- Job: joins a needle tube to a Luer syringe and leads liquid between them. Users must see the liquid, and the ISO 6009 green for 21G.
- Datum: rear face, on the axis.
- Syringe cone: socket mouth 4.270 to 4.315 mm, 6% taper, at least 7.5 deep.
- Lock collar: two opposed lugs 7.73 to 7.83 across, 2.7 to 3.5 wide, at most 1.2 thick; right-hand thread, 5 mm lead. Elsewhere at most 6.73 across up to height 5.5.
- Tube: 0.80 to 0.83 across, from height 11.5 to 44.5, at least 26 mm of it outside the hub; play at most 1 degree.
- Epoxy paste, pressed in round the tube from the front, stops at height 12.2. It needs a flat face with a round rim for its nozzle to shut on, and a vent rearwards.
- A cap must grip and turn the part.
- Loads: 44 N pull and 6 N push through the epoxy; 3 bar inside.
- Alcohol, drugs, 5 to 40 °C.
- 100 million a year.

The socket stays stretched on a cone and gets wiped with alcohol, which suits polypropylene. It is moulded in translucent green, then plasma-treated because epoxy holds poorly on it.

Since the bond can't be trusted alone, the passage locks the epoxy by shape. A funnel narrows to a 1.07 mm well, so paste set in the funnel can't be pulled through. Six 0.025 mm rings key the rest, low enough for the mould's pin to strip through.

Three splines leave a 0.84 mm bore over 3.3 mm: 0.04 mm of play is 0.7 degrees at nominal sizes. The channels between them carry the paste and vent it into the funnel. The nose, at 18 mm, is flat, and the nozzle shuts on its rim.

A 5 mm lead on a 7.78 mm circle climbs at 11.6 degrees, so each lug's leading half is ramped at 12. The gate sits on a flat 0.3 mm inside the flange's circle. Four thin ribs for the cap start at 6.8 mm, clear of the collar, and keep the neck's wall thin.

The model, in build123d:

```python
"""Hub."""

from math import radians, tan
from build123d import *

FLANGE_D, FLANGE_H, EDGE_R = 6.7, 1.1, 0.2
LUG_SPAN, LUG_W = 7.78, 3.45  # Luer female lock, ISO 594-2
LUG_RAMP = 12  # the lead angle of the lock thread
LUG_BEVEL, LUG_R = 0.2, 0.2  # below and above, so that no square face meets the thread's start
GATE_FLAT = 0.3  # keeps the gate's stub inside the flange's circle
SKIRT_D, SKIRT_TOP_D, SKIRT_TOP = 5.9, 5.7, 6.8
BODY_D, BODY_TOP_D, BODY_TOP, SHOULDER_R = 5.2, 4.7, 12, 1.2
NECK_D, NECK_START, NOSE_D, HUB_L = 3.0, 13.4, 2.9, 18
RIB_COUNT, RIB_ANGLE, RIB_TOP, RIB_CORNER_R, RIB_ROOT_R = 4, 45, 17.5, 0.4, 0.1
RIB_SPAN, RIB_TOP_SPAN = 5.4, 4.3
RIB_W, RIB_TOP_W = 0.55, 0.35  # half a degree of draft a side
LUER_D, LUER_TAPER, LUER_DEPTH, LUER_LEAD = 4.3, 0.06, 9, 0.5  # Luer female 6% socket, ISO 594-1
BEAD_D, BEAD_Z, BEAD_R = 3.45, 9.2, 0.3  # a ring behind the socket holds the hub on the mould's core
CHAMBER_D, CHAMBER_TOP_D, CHAMBER_TOP = 3.6, 3.5, 10.6
FUNNEL_D, FUNNEL_TOP, FUNNEL_R = 1.3, 13.5, 0.5  # opens into the glue well
GUIDE_D = 0.84  # between the splines; takes a tube of 0.80 to 0.83
WELL_D, WELL_DRAFT, MOUTH_D, MOUTH_DEPTH = 1.2, 1, 1.9, 0.8  # glue well
SPLINE_COUNT, SPLINE_W, SPLINE_DRAFT = 3, 0.32, 0.5  # centre the tube in the well
RING_COUNT, RING_START, RING_PITCH, RING_R, RING_H = 6, 14.1, 0.5, 0.15, 0.025  # key the plug in
WELL_TOP = HUB_L - MOUTH_DEPTH
SPLINE_TOP = HUB_L - MOUTH_DEPTH * (MOUTH_D - GUIDE_D) / (MOUTH_D - WELL_D)  # the mouth's flare runs on down to here


def socket_outline():
    """Half section of the Luer socket, bead, chamber and funnel, in radius and height."""
    mouth_r, end_r = ((LUER_D - LUER_TAPER * depth) / 2 for depth in (LUER_LEAD, LUER_DEPTH))
    with BuildSketch() as socket:
        Polygon((0, 0), (mouth_r + LUER_LEAD, 0), (mouth_r, LUER_LEAD), (end_r, LUER_DEPTH), (CHAMBER_D / 2, BEAD_Z),
                (CHAMBER_TOP_D / 2, CHAMBER_TOP), (FUNNEL_D / 2, FUNNEL_TOP), (0, FUNNEL_TOP), align=None)
        fillet(socket.vertices().filter_by_position(Axis.Y, CHAMBER_TOP, CHAMBER_TOP), FUNNEL_R)
        with Locations((BEAD_D / 2 + BEAD_R, BEAD_Z)):
            Circle(BEAD_R, mode=Mode.SUBTRACT)
        fillet(socket.vertices().filter_by_position(Axis.Y, BEAD_Z - BEAD_R, BEAD_Z + BEAD_R), EDGE_R)
    return socket.sketch


def well_radius(z):
    return WELL_D / 2 - (WELL_TOP - z) * tan(radians(WELL_DRAFT))


def glue_well():
    """The room in the neck: ringed channels between the splines, the tube's bore and its flared mouth."""
    with BuildPart() as well:
        with BuildSketch(Plane.XZ):
            Polygon((0, FUNNEL_TOP), (well_radius(FUNNEL_TOP), FUNNEL_TOP), (well_radius(HUB_L), HUB_L), (0, HUB_L), align=None)
            heights = [RING_START + i * RING_PITCH for i in range(RING_COUNT)]
            with Locations([(well_radius(z) - RING_H + RING_R, z) for z in heights]):
                Circle(RING_R, mode=Mode.SUBTRACT)
        revolve(axis=Axis.Z)
        with BuildSketch(Plane.XY.offset(FUNNEL_TOP)), PolarLocations(WELL_D / 2, SPLINE_COUNT, start_angle=180 / SPLINE_COUNT):
            Rectangle(WELL_D / 2, SPLINE_W)
        extrude(amount=HUB_L - FUNNEL_TOP, taper=SPLINE_DRAFT, mode=Mode.SUBTRACT)
        with BuildSketch(Plane.XZ):
            Polygon((0, FUNNEL_TOP), (GUIDE_D / 2, FUNNEL_TOP), (GUIDE_D / 2, SPLINE_TOP), (MOUTH_D / 2, HUB_L), (0, HUB_L),
                    align=None)
        revolve(axis=Axis.Z)
    return well.part


def lock_lug():
    """One of the two lock lugs, its leading half ramped to ride the right-hand thread."""
    with BuildPart() as lug:
        with BuildSketch():
            Circle(LUG_SPAN / 2)
            Rectangle(LUG_SPAN, LUG_W, align=(Align.MIN, Align.CENTER), mode=Mode.INTERSECT)
        extrude(amount=FLANGE_H)
        split(bisect_by=Plane.XY.rotated((LUG_RAMP, 0, 0)).move(Pos(0, 0, FLANGE_H)), keep=Keep.BOTTOM)
        chamfer(lug.edges().group_by(Axis.Z)[0], LUG_BEVEL)
        ramp, flat = (face.edges() for face in lug.faces().sort_by(Axis.Z)[-2:])
        fillet((ramp - flat) + (flat - ramp), LUG_R)
    return lug.part


def cap_rib():
    """One of the ribs by which the cap grips and turns the hub."""
    with BuildPart() as rib:
        for z, span, width in ((SKIRT_TOP, RIB_SPAN, RIB_W), (RIB_TOP, RIB_TOP_SPAN, RIB_TOP_W)):
            with BuildSketch(Plane.XY.offset(z)):
                Rectangle(span / 2, width, align=(Align.MIN, Align.CENTER))
        loft()
        fillet(rib.edges().group_by(Axis.Z)[-1].sort_by(Axis.X)[-1], RIB_CORNER_R)
    return rib.part


with BuildPart() as hub:
    with PolarLocations(0, 2):
        add(lock_lug())
    # Flange, skirt, body, shoulder and neck
    with BuildSketch(Plane.XZ) as outside:
        Polygon((0, 0), (FLANGE_D / 2, 0), (FLANGE_D / 2, FLANGE_H), (SKIRT_D / 2, FLANGE_H),
                (SKIRT_TOP_D / 2, SKIRT_TOP), (BODY_D / 2, SKIRT_TOP), (BODY_TOP_D / 2, BODY_TOP),
                (NECK_D / 2, NECK_START), (NOSE_D / 2, HUB_L), (0, HUB_L), align=None)
        fillet(outside.vertices().filter_by_position(Axis.Y, BODY_TOP, NECK_START), SHOULDER_R)
        fillet(outside.vertices().filter_by_position(Axis.X, SKIRT_D / 2, FLANGE_D / 2), EDGE_R)
        fillet(outside.vertices().filter_by_position(Axis.X, BODY_D / 2, BODY_D / 2), RIB_ROOT_R)
    revolve(axis=Axis.Z)
    with PolarLocations(0, RIB_COUNT, start_angle=RIB_ANGLE):
        add(cap_rib())
    roots = hub.edges(Select.NEW).filter_by_position(Axis.Z, SKIRT_TOP, RIB_TOP, inclusive=(False, False))
    fillet(roots, RIB_ROOT_R)
    # The gate's flat, between the lugs
    with Locations((0, FLANGE_D / 2 - GATE_FLAT, 0)):
        Box(FLANGE_D, GATE_FLAT, SKIRT_TOP, align=(Align.CENTER, Align.MIN, Align.MIN), mode=Mode.SUBTRACT)
    # The passage: socket and funnel from the rear, glue well from the nose
    with BuildSketch(Plane.XZ):
        add(socket_outline())
    revolve(axis=Axis.Z, mode=Mode.SUBTRACT)
    add(glue_well(), mode=Mode.SUBTRACT)

result = hub.part
```
